This conductor takes 20 A from a plug-in jaw to a cable terminal, inside an insulating housing at up to 40 °C. Each unit has three, so 9,000 a year.

Datum: the jaw's centre line where it crosses the mounting plate's outer face; depth runs into the housing, x right, z up, mm.

- Two spring leaves, 12.7 wide, lie on opposite faces of this part, 2 apart, from depth 17.3 forward to 2. One 4 mm rivet at depth 8.5 holds all three.
- The housing's floor fills depths 17.5 to 20, with a slot 2.6 high at z 0. On the right the slot opens into a port, x 5.2 to 20.8 and down to z −12.8 or lower: the riveted jaw enters there from behind, then slides 12.2 left. A well 12 wide at x −19, z −7.5, open from behind down to depth 10.5, takes the end of the terminal's screw.
- Behind it the part sits between a seat at depth 22.5 and a keeper at 24.9. A 2.8 mm pin passes through at z −7.5, x 0.
- The cable's M5 ring terminal is screwed on from behind at x −21, z −7.5.
- Barriers limit it to z −16.6 to 3.8.

Unplugging pulls the jaw forward with about 20 N, and the jaw must float slightly to follow its bar.

Copper strip, 2 mm thick, suits both the 2 mm gap between the leaves and the current. At the rivet hole 8.6 mm of width is left, so 20 / (8.6 × 2) = 1.2 A/mm², and the section at the M5 nut's hole is the same.

The tang passes through the slot with 0.3 mm to spare each way, then bends down behind the floor with a 2 mm inside radius. The upright part is 15 mm high and runs left to x −28.5, past the terminal. A pull brings it against the seat; the 0.4 mm left before the keeper lets the jaw rock. The pin's hole is 3.8 mm, loose enough not to stop that.

A relief 2.4 mm wide beside the tang keeps the bend from tearing into the side arm. A clinched M5 nut means that the terminal needs only a driver from behind. At 9,000 a year a compound die pays for the blank. The part is tumbled and silver plated.

CAD program (OpenSCAD, mm):

```openscad
// Line tail.

$fn = 96;

CLINCH_HOLE = 6.4;
RIVET_HOLE = 4.1;
WALL = 2.5;
FLOOR_Y = 17.5;
BOSS_DROP = 7.5;
LINE_BOSS_X = -19;
JAW_W = 12.7;
TAIL_T = 2;
TAIL_Y = FLOOR_Y + 2 * WALL;
TAIL_H = 15;
TAIL_HOLE = 3.8;
TANG_Y = 1;
JAW_RIVET_Y = 8.5;
LINE_LUG_X = LINE_BOSS_X - 2;

CORNER_R = 0.9;  // plate and lug corners
TANG_R = 1;      // tang corners
EPS = 0.01;

back_y = TAIL_Y + TAIL_T;

// Axis of the bend
bend_y = back_y - 2 * TAIL_T;
bend_z = TAIL_T / 2 - 2 * TAIL_T;

// Points of a quarter arc, from angle a to angle b
function arc(centre, r, a, b) =
    let (n = $fn / 4)
    [for (i = [0:n]) let (t = a + (b - a) * i / n) centre + r * [cos(t), sin(t)]];

// Bent sheet: the tang and the top of the plate under it
module strip() {
    intersection() {
        translate([-JAW_W / 2 - EPS, 0, 0])
            rotate([90, 0, 90])
                linear_extrude(JAW_W + 2 * EPS)
                    polygon(concat(
                        [[TANG_Y - EPS, -TAIL_T / 2]],
                        arc([bend_y, bend_z], TAIL_T, 90, 0),
                        [[TAIL_Y, -TAIL_H / 2], [back_y, -TAIL_H / 2]],
                        arc([bend_y, bend_z], 2 * TAIL_T, 0, 90),
                        [[TANG_Y - EPS, TAIL_T / 2]]
                    ));

        // Plan of the tang, with rounded front corners
        translate([0, 0, -TAIL_H])
            linear_extrude(TAIL_H + TAIL_T)
                hull() {
                    for (x = [-1, 1])
                        translate([x * (JAW_W / 2 - TANG_R), TANG_Y + TANG_R])
                            circle(TANG_R);
                    translate([-JAW_W / 2, TAIL_Y])
                        square([JAW_W, 2 * TAIL_T]);
                }
    }
}

// Plate and lug, with a relief notch beside the bend
module plate() {
    root_x = -JAW_W / 2;
    notch_x = root_x - 2.4;
    notch_z = -4.5;
    end_x = LINE_LUG_X - TAIL_H / 2;
    r = CORNER_R;

    translate([0, back_y, 0])
        rotate([90, 0, 0])
            linear_extrude(TAIL_T)
                polygon(concat(
                    [[JAW_W / 2, bend_z], [root_x, bend_z]],
                    arc([root_x - r, notch_z + r], r, 0, -90),
                    arc([notch_x + r, notch_z + r], r, -90, -180),
                    arc([notch_x - r, -r], r, 0, 90),
                    arc([end_x + r, -r], r, 90, 180),
                    arc([end_x + r, -TAIL_H + r], r, 180, 270),
                    arc([JAW_W / 2 - r, -TAIL_H + r], r, 270, 360)
                ));
}

// Hole through the plate, at the height of the bosses
module plate_hole(x, d) {
    translate([x, back_y + EPS, -BOSS_DROP])
        rotate([90, 0, 0])
            cylinder(d = d, h = TAIL_T + 2 * EPS);
}

difference() {
    union() {
        strip();
        plate();
    }

    translate([0, JAW_RIVET_Y, -TAIL_T / 2 - EPS])
        cylinder(d = RIVET_HOLE, h = TAIL_T + 2 * EPS);
    plate_hole(0, TAIL_HOLE);
    plate_hole(LINE_LUG_X, CLINCH_HOLE);
}
```
